Fixed on top of an engine stand's post, this part is the bearing in which the engine's spindle is turned by hand. Positions are along its axis from the post's centre line. The spindle is unturned tube, 60.3 mm across, give or take 0.6 mm. Its thrust collar, 70 mm across, runs against the front end at 72 mm. The post is a tube 70 mm deep and 50 mm wide, notched to suit and welded on; a 6 mm plate on the post's rear face, from -41 to -35 mm, is welded round the rear end. A 10 mm pin drops vertically through everything at 12 mm, where the loaded spindle's holes may lie 1 mm out of line. The engine's 8,900 N acts 350 mm ahead of the front end. Grease is the only care it gets, and 10,000 are made yearly.

The collar and the rear plate set the ends, so the sleeve is 113 mm long. The overhung load then bears on its two ends: 8,900 x 350/113 = 27.6 kN upward at the rear and 36.5 kN downward at the front. I want a thick wall for that and for the welds, and choose heavy S355 tube, turned to 76 mm outside.

The bore is 61.5 mm. That is 1.2 mm over the nominal spindle, so the largest tube still enters after the welds have drawn the sleeve in a little. It leaves a wall of 7.25 mm. The running face is masked when the rest is powder coated.

The cross hole is 12 mm and goes through both walls, 53 mm from the rear end. It gives the pin 2 mm of play, so it still drops in when the spindle tilts, and grease can go in the same way. A 1 mm chamfer at the front helps the spindle in.

The part in CadQuery (millimetres):

```python
"""Sleeve; z runs forward from its rear end, 41 mm behind the post's centre line, and y points up."""

import cadquery as cq

SHEET_T = 6
POST_D = 70
SLEEVE_D, SLEEVE_L = 76, 113
SLEEVE_BORE = 61.5
SLEEVE_Z = -POST_D / 2 - SHEET_T  # rear end from the post's centre line, flush with the back of the plate on the post's rear face
LOCK_Z = 12
LOCK_HOLE = 12
EDGE = 1

lock_hole = (
    cq.Workplane("XZ", origin=(0, 0, LOCK_Z - SLEEVE_Z))
    .circle(LOCK_HOLE / 2)
    .extrude(SLEEVE_D, both=True)
)

sleeve = (
    cq.Workplane("XY")
    .circle(SLEEVE_D / 2)
    .circle(SLEEVE_BORE / 2)
    .extrude(SLEEVE_L)
    .faces(">Z")
    .edges()
    .chamfer(EDGE)
    .cut(lock_hole)
)

result = sleeve
```
